A filter magazine of 7 kg is lifted by hand from the top of its central rod, and the same piece steadies it while it turns. Please design that piece; 25 a year.

Heights count from the rod's upper end, on the rod's axis. The rod is 16 across and has an M8 thread 15 deep in its end. The top disc of the stack lies 0.1 under that end with a hole of 16.6, and must not lift off. A dowel of 6 × 60 crosses the axis at 24.9 as the grip.

Above, a swinging arm brings down a ball bearing whose inner ring has a bore of 8. The arm's friction hinge lies 119 to one side of the axis, at 74.9. The ring's lower face comes to 35.9, and the arm's boss round it to 34.9. The ring must find its centre by itself and turn with the magazine. Clean laboratory air.

All but the cross hole is round about one axis, so it is turned in one piece from stainless steel 303, which needs no coating where hands touch it.

An M8 stud 12 long screws into the rod. A twist on the grip could loosen it, so it goes in with medium threadlocker. The shoulder above it is 18 across, wider than the disc's hole of 16.6, so it also keeps the stack on the rod. From 10 upward the body is 22 across, which gives the dowel a long seat. The cross hole is 5.97 for a press fit, and 19 of the dowel stands out on each side for the fingers.

The body ends at 33.4, at least 1.5 under the arm's boss. On it stands a cone 6 high, from 13 down to 3.8 across. The ring comes down on an arc, so the tip enters its bore of 8 with about 1 to spare on the hinge's side and 3 on the other.

The cone's foot is 13 across so that the ring seats. With a foot of 10.8 the cone would reach the bore's size at 35.8, 0.1 under the ring's face, so with the arm down it would stand loose in the ring, and neither centre it nor surely turn it. From 13 it reaches 8 at 36.7, and the ring comes to rest on it up to 0.8 above its lowest place, where the friction hinge holds the arm. The arm's slotted foot is set with the ring on the cone.

The part in CadQuery (millimetres):

```python
"""Magazine handle. The rod's upper end, from which the brief counts, is at z = ROD_TOP = 339.1."""

import cadquery as cq

PITCH = {2.5: 0.45, 3: 0.5, 4: 0.7, 5: 0.8, 6: 1, 8: 1.25, 12: 1.75}
LEVELS = 20
LEVEL_PITCH = 15.5
MAG_BASE_Z = (19, 29)
LEVEL_Z = [MAG_BASE_Z[1] + LEVEL_PITCH * (k + 1) for k in range(LEVELS)]
ROD_TOP = LEVEL_Z[-1] + 0.1
HANDLE_D = 22
HANDLE_TOP = 372.5
CROSS_PIN_Z = 364


def stud(d, length, z=0):
    """The corners of a threaded stud under a shoulder at z, with its relief and chamfer."""
    p = PITCH[d]
    root = d / 2 - 0.7 * p
    return [(0, z - length), (root, z - length), (d / 2, z - length + 0.7 * p), (d / 2, z - 2 * p), (root, z - 2 * p), (root, z)]


r = HANDLE_D / 2
profile = [*stud(8, 12, ROD_TOP), (9, ROD_TOP), (9, ROD_TOP + 10), (r, ROD_TOP + 10), (r, HANDLE_TOP - 0.5), (r - 0.5, HANDLE_TOP),
           (6.5, HANDLE_TOP), (1.9, HANDLE_TOP + 6), (0, HANDLE_TOP + 6)]  # the cone seats the ring just before the arm is fully down
handle = cq.Workplane("XZ").polyline(profile).close().revolve(360, (0, 0, 0), (0, 1, 0))

cross_pin = cq.Workplane("XZ", origin=(0, 0, CROSS_PIN_Z)).circle(5.97 / 2).extrude(HANDLE_D, both=True)
handle = handle.cut(cross_pin)

result = handle
```
